- Sits between a leg brace's flat link and the metal cuff that holds the patient's leg, at thigh and calf.
- Datum: centre of four M5 threads in the link, 40 apart across the leg and 56 along it.
- Cuff: flat there, 78 high, with four matching holes. Its screws go through this part into the link.
- At the calf, a cable cap lies on the link. It is 18 wide and 3 thick, and comes from the joint's end to 16 from the datum.
- Load: up to 1,050 N fore and aft, 90 inboard of the link.
- Every millimetre of thickness takes room from the leg.
- 240 a year; thigh and calf, left and right should take the same piece.

The cuff needs a firm seat on the link, but at the calf a cable cap is in the way. A spacer can straddle it.

It is 4 mm thick, 1 mm more than the cap, and no more because it takes room from the leg. A notch 22 wide starts 14 from the centre, so the cap has 2 mm on each side and at its end.

The fore-and-aft load twists the joint with 1,050 x 0.09 = 95 N m. The four screws, 40 apart across, share that at about 1.2 kN each. The plate reaches 6 mm beyond their centres, to 52 x 68, so the metal round every screw is backed.

Both ends have the same notch. The piece can't be put in the wrong way round, and one shape does for all four cuffs. It is flat, so it is laser-cut from 6061 and anodised.

CAD program (CadQuery, mm):

```python
"""Cuff saddle."""

import cadquery as cq

SIDES = (-1, 1)  # the plate's two ends, along y
CLEAR = {3: 3.4, 4: 4.5, 5: 5.5, 6: 6.6, 8: 9, 10: 11}


def both(half):
    return -half, half


CUFF_SCREWS = [(x, z) for x in both(20) for z in both(28)]
SADDLE_T = 4


def make_cuff_saddle():
    saddle = (
        cq.Workplane("XY")
        .rect(2 * 26, 2 * 34)
        .extrude(SADDLE_T)
        .edges("|Z")
        .fillet(4)
    )
    # it straddles the link's cap
    for way in SIDES:
        window = (
            cq.Workplane("XY")
            .center(0, way * (14 + 50) / 2)
            .rect(2 * 11, 50 - 14)
            .extrude(SADDLE_T)
            .edges("|Z")
            .fillet(5)
        )
        saddle = saddle.cut(window)
    screws = cq.Workplane("XY").pushPoints(CUFF_SCREWS).circle(CLEAR[5] / 2).extrude(SADDLE_T)
    return saddle.cut(screws)


result = make_cuff_saddle()
```
